A mower's rubber track is tightened by pushing its front wheel forward, and this part passes the push from a screw to the wheel's axle. The wheel is 120 mm in diameter and 72 wide, on a 20 mm axle bolt; it sits in a steel channel 86 mm wide inside, in which the part must slide 10 mm forward and 25 mm back. The M12 screw pushes on the channel's centreline at axle height, against a steel pad 66 wide, 30 high and 12 thick that is welded to the part's back. A fixed plate stands 122 mm behind the axle's normal position. When a drive brake closes, the track pulls the axle back with 3,350 N. Mud and water are constant, and 1,200 are needed a year.

The push comes in on the centreline, but the wheel fills the middle, so the force has to go round it. A U-shaped fork in 4 mm S235 does that: laser-cut, bent twice and zinc plated.

- **Width:** 85 mm outside, to slide in the 86 mm channel. Inside, 77 mm leaves 2.5 mm beside the wheel.
- **Length:** the back's inner face is 70 mm behind the axle, 10 mm clear of the wheel. With the pad and 25 mm of travel, 11 mm remain to the fixed plate.
- **Legs:** 40 mm high with a 20.5 mm hole. Half the load bears on 20 x 4 mm of the hole's edge, at 21 MPa.
- **Back:** alone, it would bend at over 600 MPa. The pad brings the force to within 7.5 mm of each leg's middle, which leaves about 118 MPa.

The legs' front corners are chamfered by 8 mm.

CAD program (build123d, mm):

```python
"""Tension fork."""

from build123d import *

SUB = Mode.SUBTRACT
X, Y, Z = Vector(1, 0, 0), Vector(0, 1, 0), Vector(0, 0, 1)
CLEAR = {3: 3.4, 4: 4.5, 5: 5.5, 6: 6.6, 8: 9, 10: 11, 12: 13, 20: 20.5}  # clearance holes
PLATE, PLATE_R = 4, 5  # frame plates
AXLE_D = 20
BEAM_W = 94
BEAM_IN = BEAM_W - 2 * PLATE
FORK_W = BEAM_IN - 1
FORK_H = 40
FORK_BACK = 74
FORK_NOSE = 20


def outline(points):
    """A face through corners (u, v), or (u, v, radius) where they are rounded."""
    face = Face(Wire.make_polygon([(p[0], p[1]) for p in points]))
    for u, v, r in (p for p in points if len(p) == 3 and p[2]):
        face = face.fillet_2d(r, [face.vertices().sort_by_distance((u, v, 0))[0]])
    return face if face.normal_at().Z > 0 else -face


def folded(line, t, r):
    """The section of a sheet, t thick and bent at radius r, that lies to the left of the line."""
    near = [Vector(p) for p in line]
    ways = [(b - a).normalized() for a, b in zip(near, near[1:])]
    left = [Z.cross(w) for w in ways]
    far = [p + (m + n) * (t / (1 + m.dot(n))) for p, m, n in zip(near, left[:1] + left, left + left[-1:])]
    turns = [a.cross(b).Z > 0 for a, b in zip(ways, ways[1:])]
    near_r, far_r = [0, *(r + t * k for k in turns), 0], [0, *(r + t * (not k) for k in turns), 0]
    return outline([(p.X, p.Y, q) for p, q in zip(near + far[::-1], near_r + far_r[::-1])])


def at(point, way=Z, x_way=None):
    """The place whose z axis runs along way."""
    way = Vector(way)
    return Plane(point, x_way or (Y if abs(way.X) > 0.9 else X), way).location


def peg(start, way, d, length, mode=Mode.ADD):
    """Adds a cylinder that runs from start along way."""
    add(Solid.make_cylinder(d / 2, length, Plane(at(start, way))), mode=mode)


half = FORK_W / 2
with BuildPart() as fork:
    with BuildSketch():
        add(folded([(half, -FORK_NOSE), (half, FORK_BACK), (-half, FORK_BACK), (-half, -FORK_NOSE)], PLATE, PLATE_R))
    extrude(amount=FORK_H / 2, both=True)
    chamfer(fork.edges().filter_by(Axis.X).group_by(Axis.Y)[0], 8)
    peg((-half, 0, 0), X, CLEAR[AXLE_D], FORK_W, SUB)

result = fork.part
```
